Behind the front cover of a cleaning robot, one bracket carries a level camera (110 g), an oblique camera (70 g) and a speaker (70 g). It screws to the front face of an upright steel wall with two M4 screws, 116 mm apart, driven from the front. Measured from that face and from the screws' height, the level camera's back is centred 137 mm ahead and 115 up, the oblique camera's 126 ahead and 76 up, looking 28° down, and the speaker's 112 ahead and 10 up. The speaker is 90 mm wide. Each unit has two M3 threads in its back, 45 mm apart. The place is dry but shaken by driving, and 3,000 are needed a year.

All three units face forward at different depths and angles, so one strip can hold them if it is bent to follow their backs. I cut it from 2 mm steel, zinc it and give it four bends. The upper leg is upright, the next leans 28° for the oblique camera, the third is upright for the speaker, and a shelf runs back to a foot on the wall.

The strip is 92 mm wide, enough for the 45 mm hole pairs. The M4 screws stand 58 mm off the middle, outside the strip, so a driver reaches them past the speaker. Only the foot widens, to 136 mm. The M3 holes are 3.4 mm, and their screws go in from behind before the rail is mounted. The speaker's two need a short angled key, since the foot stands 108 mm behind them in the way of a straight driver.

The load is small: the units' 2.5 N at 137 mm is 0.34 Nm, and the rail's own 0.46 kg adds 0.36 Nm. Together they make 0.70 Nm, or about 11 MPa in a section of 92 by 2 mm. That leaves ample room for shaking.

The model, in CadQuery:

```python
"""Camera rail, in the robot's coordinates: forward is -y, and z points up.

The wall's front face is at y = -215, and the M4 screws are at z = 612.
"""

import cadquery as cq

SIDES = (1, -1)  # left, right
BAR_Z = 726
GRILLE_Z = 620
THIN = 2
BULKHEAD_Y = -215
CAMERA_RAIL = [(-351, 745), (-351, 709), (-326, 662), (-326, 590), (BULKHEAD_Y - THIN / 2, 590), (BULKHEAD_Y - THIN / 2, 626)]


def on_rail(leg, z):
    """The front face of one leg of the camera rail, at a height."""
    (y0, z0), (y1, z1) = CAMERA_RAIL[leg:leg + 2]
    middle = cq.Plane((0, y0 + (y1 - y0) * (z - z0) / (z1 - z0), z), (1, 0, 0), (0, z1 - z0, y0 - y1))
    return cq.Workplane(middle).workplane(offset=THIN / 2)


def strip(line, t, width):
    """A bent sheet, from the (y, z) corners of its middle line."""
    spots = [cq.Vector(y, z, 0) for y, z in line]
    ways = [(b - a).normalized() for a, b in zip(spots, spots[1:])]
    outline, inner, outer = [], [], []
    for s in SIDES:
        side = []
        for p, a, b in zip(spots, ways[:1] + ways, ways + ways[-1:]):
            corner = p + cq.Vector(0, 0, 1).cross(a + b) * (s * t / 2 / (1 + a.dot(b)))
            turn = a.cross(b).z * s
            side.append((corner.x, corner.y))
            if abs(turn) > 1e-9:
                (inner if turn > 0 else outer).append((0, corner.x, corner.y))
        outline += side[::s]

    sheet = cq.Workplane("YZ").polyline(outline).close().extrude(width / 2, both=True)
    for radius, corners in ((t, inner), (2 * t, outer)):
        edges = [sheet.edges(cq.selectors.NearestToPointSelector(c)).val() for c in corners]
        sheet = sheet.newObject(edges).fillet(radius)
    return sheet


rail = strip(CAMERA_RAIL, THIN, 92)

# mounting flange against the bulkhead
flange_top = CAMERA_RAIL[-1][1]
flange = (
    cq.Workplane("XZ", origin=(0, BULKHEAD_Y, (598 + flange_top) / 2))
    .rect(136, flange_top - 598)
    .extrude(THIN)
    .edges("|Y")
    .fillet(4)
)
rail = rail.union(flange)

# front camera, lower camera and speaker
for face in (on_rail(0, BAR_Z + 1), on_rail(1, 688), on_rail(2, GRILLE_Z + 2)):
    rail = rail.cut(face.rarray(45, 1, 2, 1).circle(3.4 / 2).extrude(THIN + 1, both=True))

# M4 screws into the bulkhead
screws = (
    cq.Workplane("XZ", origin=(0, BULKHEAD_Y, 0))
    .pushPoints([(s * 58, 612) for s in SIDES])
    .circle(4.5 / 2)
    .extrude(THIN + 1, both=True)
)
rail = rail.cut(screws)

result = rail
```
